Fixed in the side of a gripper's body, this raceway guides two jaws at once through crossed rollers, 3 mm in diameter and 2.8 mm long. With the datum at the middle of its back, it lies in a groove 5.00 mm high and 1.5 mm deep between end caps 51 mm apart; the rollers' centres run 3.0 mm in front of the back, out to 22.6 mm either way, and are slid in from both ends; the jaws' own raceways begin 3.5 mm from the back, and a 2 mm pin crosses at the middle to place the rail lengthwise. A roller may press with 680 N, the guide must run without play in a dry, clean cell, and 2,400 rails a year are needed.

A 680 N roller load on a short line calls for a hard raceway. The rail is 100Cr6, milled soft from flat bar, hardened to 61 HRC and ground.

It is 2.5 mm thick, which leaves 1 mm to the jaw's raceway, and 50.4 mm long, 0.3 mm short of each cap. At 5.01 mm high it is 0.01 mm tight in the groove, so it sits like a parallel key and needs no screws in its thin back.

The vee is 90 degrees, so rollers leaning either way bear squarely on a flank. A flat-bottomed relief 1 mm wide gives the grinding wheel its run-out and leaves 0.9 mm of steel behind it. About 1.6 mm of each flank remains in contact, enough for 1,040 N at 4,000 MPa.

Both ends of the vee have a lead-in for the rollers. A 2.2 mm hole at the middle clears the pin.

The part in CadQuery (millimetres):

```python
"""Housing rail. Along x, with its back on z = 0."""

from math import sqrt
import cadquery as cq

LEAD_IN = 0.3

ROLLER_D = 3
RAIL_H, RAIL_T, RAIL_GAP = 5, 2.5, 1
HOUSING_RAIL_L, HOUSING_RAIL_H = 50.4, RAIL_H + 0.01  # tight between the lips of its groove, like a parallel key
PRELOAD = 0.001  # at each contact: 50 N a roller
VEE_DEPTH = (ROLLER_D / 2 - PRELOAD) * sqrt(2) - RAIL_GAP / 2  # 90 degrees, to its sharp apex
VEE_RELIEF_W, VEE_RELIEF_DEPTH, VEE_MOUTH = RAIL_GAP, 1.6, VEE_DEPTH + LEAD_IN
RAIL_STOP_HOLE_D = 2.2


def cut_vee(body, z, length):
    """Cuts a raceway along x into the face of body at height z, with a lead-in at each end."""
    flank_end = VEE_RELIEF_W / 2 - VEE_DEPTH
    vee = (
        cq.Workplane("YZ", origin=(0, 0, z))
        .moveTo(-VEE_DEPTH, 0)
        .lineTo(-VEE_RELIEF_W / 2, flank_end)
        # The apex gives way to a flat-bottomed run-out for the wheel
        .lineTo(-VEE_RELIEF_W / 2, -VEE_RELIEF_DEPTH)
        .lineTo(VEE_RELIEF_W / 2, -VEE_RELIEF_DEPTH)
        .lineTo(VEE_RELIEF_W / 2, flank_end)
        .lineTo(VEE_DEPTH, 0)
        .close()
        .extrude(length / 2, both=True)
    )
    mouth = cq.Workplane(
        obj=cq.Solid.makeCone(0, VEE_MOUTH, VEE_MOUTH, pnt=cq.Vector(length / 2, 0, z - VEE_MOUTH))
    )
    return body.cut(vee).cut(mouth).cut(mouth.rotate((0, 0, 0), (0, 0, 1), 180))


rail = (
    cq.Workplane("XY")
    .box(HOUSING_RAIL_L, HOUSING_RAIL_H, RAIL_T, centered=(True, True, False))
    .edges("|X and <Z")
    .chamfer(LEAD_IN)
)
rail = cut_vee(rail, RAIL_T, HOUSING_RAIL_L)
rail = rail.cut(cq.Workplane("XY").circle(RAIL_STOP_HOLE_D / 2).extrude(RAIL_T))

result = rail
```
